Needed: the pinion on the shaft of a small brushed motor, 50,000 a year. The shaft is 1.5 mm across with one flat, 0.55 mm from its axis, over the last 2 mm. It turns at up to 17,000 rpm and gives 13 mN·m at stall, in either direction.

The pinion drives a brass wheel of 51 teeth, module 0.3, 20°, profile shift -0.4, at 9.0 mm between centres; the ratio is 5.67:1. With the shaft's tip as Z 0 and Z toward the motor, the wheel's teeth lie from Z 0.3 to 1.3 and can float 0.2 mm toward the tip. The wheel's teeth are already thinned for backlash. The pinion runs inside a 3.98 mm bore. Greased, up to 50 °C around the motor.

A ratio of 5.67 on 51 teeth means nine teeth. So few would be badly undercut, so I shift the profile by +0.4, which matches the wheel's -0.4 and keeps the 9.0 mm centres. The shift also thickens the rim: 0.35 mm remain between the tooth roots and the bore, where an unshifted pinion would have 0.23 mm. The tips come to 3.54 mm and clear the surrounding bore by 0.2 mm.

The tooth force at stall is 0.013 / 0.00135 = 9.6 N. On 1 mm of contact that is roughly 90 MPa at the root, which brass takes, and brass turns, broaches and hobs easily at this size.

The pinion is 2 mm long and covers the whole flat, so the wheel stays fully in mesh when it floats. The bore is broached to 1.49 mm with a flat: a light press holds the pinion in place and the flat carries the torque.

The part in CadQuery (millimetres):

```python
"""Motor pinion."""

import math
import cadquery as cq


class Gear:
    def __init__(self, module, teeth, shift, width, backlash=0.01, pressure=20):
        self.module = module
        self.teeth = teeth
        self.shift = shift
        self.width = width
        self.backlash = backlash  # most of it comes off the wheels, so that the pinions keep a land on their tips
        self.pressure = pressure

    @property
    def pitch_r(self):
        return self.module * self.teeth / 2

    @property
    def tip_r(self):
        return self.pitch_r + self.module * (1 + self.shift)

    @property
    def root_r(self):
        return self.pitch_r - self.module * (1.25 - self.shift)


SHIFT = 0.4
MOTOR_PINION = Gear(0.3, 9, SHIFT, 2)
MOTOR_SHAFT_FLAT = 0.55
MOTOR_PINION_BORE = 1.49


def flatted(d, flat):
    """A shaft's section with one flat, on +X."""
    y = math.sqrt((d / 2) ** 2 - flat**2)
    return (
        cq.Workplane("XY")
        .moveTo(flat, -y)
        .lineTo(flat, y)
        .threePointArc((-d / 2, 0), (flat, -y))
        .close()
    )


def teeth(gear, tip_r=None, root_r=None):
    """Involute teeth with round roots, the first one on +X; tip_r and root_r cut them short."""
    tip_r, root_r = tip_r or gear.tip_r, root_r or gear.root_r
    alpha = math.radians(gear.pressure)
    base_r = gear.pitch_r * math.cos(alpha)
    thick = gear.module * (math.pi / 2 + 2 * gear.shift * math.tan(alpha)) - gear.backlash
    start_r = max(root_r + 0.35 * gear.module, base_r)
    radii = [start_r + (tip_r - start_r) * (k / 4) ** 1.5 for k in range(5)]

    def half(r):
        roll = math.acos(min(1, base_r / r))
        return thick / (2 * gear.pitch_r) + math.tan(alpha) - alpha - math.tan(roll) + roll

    def at(r, angle):
        return r * math.cos(angle), r * math.sin(angle)

    step = 2 * math.pi / gear.teeth
    plan = cq.Workplane("XY").moveTo(*at(start_r, -half(start_r)))
    for mid in (k * step for k in range(gear.teeth)):
        plan = (
            plan.spline([at(r, mid - half(r)) for r in radii[1:]], includeCurrent=True)
            .threePointArc(at(tip_r, mid), at(tip_r, mid + half(tip_r)))
            .spline([at(r, mid + half(r)) for r in radii[-2::-1]], includeCurrent=True)
            .threePointArc(at(root_r, mid + step / 2), at(start_r, mid + step - half(start_r)))
        )
    return plan.close()


pinion = (
    teeth(MOTOR_PINION)
    .extrude(MOTOR_PINION.width)
    .cut(flatted(MOTOR_PINION_BORE, MOTOR_SHAFT_FLAT).extrude(MOTOR_PINION.width))
)

result = pinion
```
